A disc must part the two stages of a rotary vane vacuum pump and carry the shaft's middle bearing. Datum: bore axis at the second-stage face; y towards the first stage, z up; mm.

- Iron body: seat 282 in diameter from y 0.2, ending at a 280 step at y 50. The disc enters through the 284 second bore. An 8 mm pin stands 6 mm into the seat at y 10, 22.5° above +x.
- Shaft: 25 above the bore axis. Roller bearing 40×90×23 from y 20. The second rotor's 55 hub reaches y 19.5.
- Rotor ends run 0.12 and 0.30 from the faces.
- Gas crosses from a body port at +x, z 114 to 136, to one at −x, z 100 to 134, both y 10 to 40.
- Oil enters through a body duct at +x, y 32, z 92, and must reach the bearing.
- The second stage may stand 1 bar higher.

We need 400 a year and have an iron foundry.

Each stage keeps its own pressure, yet shaft, gas and oil must pass. I chose cast iron, like the body, so that the press fit holds as both warm. The disc is sand cast, turned and ground.

Its rim is 0.06 mm larger than the seat. Cooled by 40 K it shrinks 282 x 11e-6 x 40 = 0.12 mm and drops in. The leading 12 mm are slightly slack, so the rim's slot finds the pin before the fit grips. Gas then pushes the disc onto the step with 0.1 x π x 141² = 6.2 kN.

A channel 30 mm wide across the top of the rim joins the two ports. Its floor at z 88 lies about 12 mm below the outlet port, so oil gathers there. A 5 mm hole drains it to the space behind the bearing.

The bearing sits against a shoulder, with a circlip groove in front. The hub's hole is 55.2 mm, which leaves 0.1 mm all round and little leakage.

CAD program (OpenSCAD, mm):

```openscad
// Partition.

$fn = 96;
eps = 0.01;

ECCENTRIC = 25;  // the shaft lies this far above the axis of the bore
LEAD_L = 1;  // seats and journals begin with a lead-in of 30 degrees
LEAD = LEAD_L * tan(30);
REAR_Y = -244;
WALL = 10;
SECOND_L = 85;
PARTITION_R = 141;
PARTITION_L = 50;
PARTITION_Y = REAR_Y + SECOND_L;
STEP_Y = PARTITION_Y + PARTITION_L;
TRANSFER_Y = [PARTITION_Y + WALL, STEP_Y - WALL];  // channel between the stages, on whose floor oil gives up its air
TRANSFER_FLOOR = 88;
PARTITION_PIN_ANGLE = 22.5;  // this pin keeps the partition's bearing on the axis of the shaft
PARTITION_PIN_Y = 10;
PARTITION_PIN_IN = 6;
PIN_SLOT_PLAY = 0.02;  // a slot in the rim takes the pin while only the slack pilot is in the seat
PIN_SLOT_SPARE = 1;
PARTITION_PILOT = 12;
WELL_ROOM = 7;  // the oil runs down into this room behind the middle bearing, and through the bearing to the first stage
WELL_DRAIN_D = 5;
WELL_DRAIN_L = 27;
DOWEL_D = 8;
SLIP_FIT = 0.03;
PARTITION_FIT = 0.06;
NOSE_D = 55;
NOSE_HOLE = NOSE_D + 0.2;
MIDDLE_BEARING = [40, 52, 90, 23];  // NU 308 C3: the main bearing locates the shaft, and these rollers let the rotor grow
MIDDLE_SHOULDER = 76;
BORE_CLIP = [82.3, 93.5, 3];  // DIN 472, in front of the middle bearing: inside, groove, thickness
BORE_CLIP_GROOVE = 3.15;
MIDDLE_BEARING_AT = 7;
MIDDLE_SEAT_L = MIDDLE_BEARING_AT + MIDDLE_BEARING[3];
BORE_CLIP_Y = PARTITION_L - MIDDLE_BEARING_AT;

WELL_DRAIN = [0, PARTITION_L - MIDDLE_SEAT_L - WELL_ROOM / 2, TRANSFER_FLOOR];
PARTITION_FACE = [0, PARTITION_L, ECCENTRIC];

// Places children so that their z points to the front.
module facing_front(point) {
    translate(point) rotate([-90, 0, 0]) children();
}

// Places children at the pin, with x along the partition and z outwards.
module partition_pin_place(r) {
    rotate([0, -PARTITION_PIN_ANGLE, 0])
        translate([r, PARTITION_PIN_Y, 0])
            rotate([90, 0, 90])
                children();
}

// A pad or pocket with round ends, whose centres lie that far apart along x.
module oblong(pitch, width, z0, z1) {
    translate([0, 0, z0])
        linear_extrude(z1 - z0)
            hull()
                for (x = [-pitch / 2, pitch / 2])
                    translate([x, 0]) circle(d = width);
}

module drill(d, depth, flat = false) {
    rotate_extrude()
        polygon([
            [0, eps], [d / 2, eps], [d / 2, -depth],
            [0, -depth - (flat ? 0 : 0.3 * d)]
        ]);
}

// A bored seat with a lead-in and a flat shoulder.
module seat(d, depth) {
    rotate_extrude()
        polygon([
            [0, eps], [d / 2 + LEAD, eps], [d / 2 + LEAD, 0],
            [d / 2, -LEAD_L], [d / 2, -depth], [0, -depth]
        ]);
}

module partition_section() {
    tight = PARTITION_R + PARTITION_FIT / 2;
    pilot = PARTITION_R - SLIP_FIT / 2;
    step = PARTITION_L - PARTITION_PILOT;
    polygon([
        [0, 0], [tight, 0], [tight, step], [pilot, step],
        [pilot, PARTITION_L - LEAD_L / 2],
        [pilot - LEAD / 2, PARTITION_L], [0, PARTITION_L]
    ]);
}

module partition() {
    r = PARTITION_R + 1;
    difference() {
        rotate([-90, 0, 0])
            rotate_extrude($fn = 360) partition_section();

        facing_front(PARTITION_FACE) {
            drill(NOSE_HOLE, PARTITION_L + eps);
            drill(MIDDLE_SHOULDER, MIDDLE_SEAT_L + WELL_ROOM, flat = true);
            seat(MIDDLE_BEARING[2], MIDDLE_SEAT_L);
        }
        facing_front([0, BORE_CLIP_Y, ECCENTRIC])
            cylinder(d = BORE_CLIP[1], h = BORE_CLIP_GROOVE);

        translate([-r, TRANSFER_Y[0] - PARTITION_Y, TRANSFER_FLOOR])
            cube([2 * r, TRANSFER_Y[1] - TRANSFER_Y[0], r - TRANSFER_FLOOR]);
        translate(WELL_DRAIN) drill(WELL_DRAIN_D, WELL_DRAIN_L);

        partition_pin_place(PARTITION_R - PARTITION_PIN_IN - PIN_SLOT_SPARE)
            translate([PARTITION_L / 2 - PIN_SLOT_SPARE, 0, 0])
                oblong(PARTITION_L, DOWEL_D + PIN_SLOT_PLAY, 0, DOWEL_D);
    }
}

partition();
```
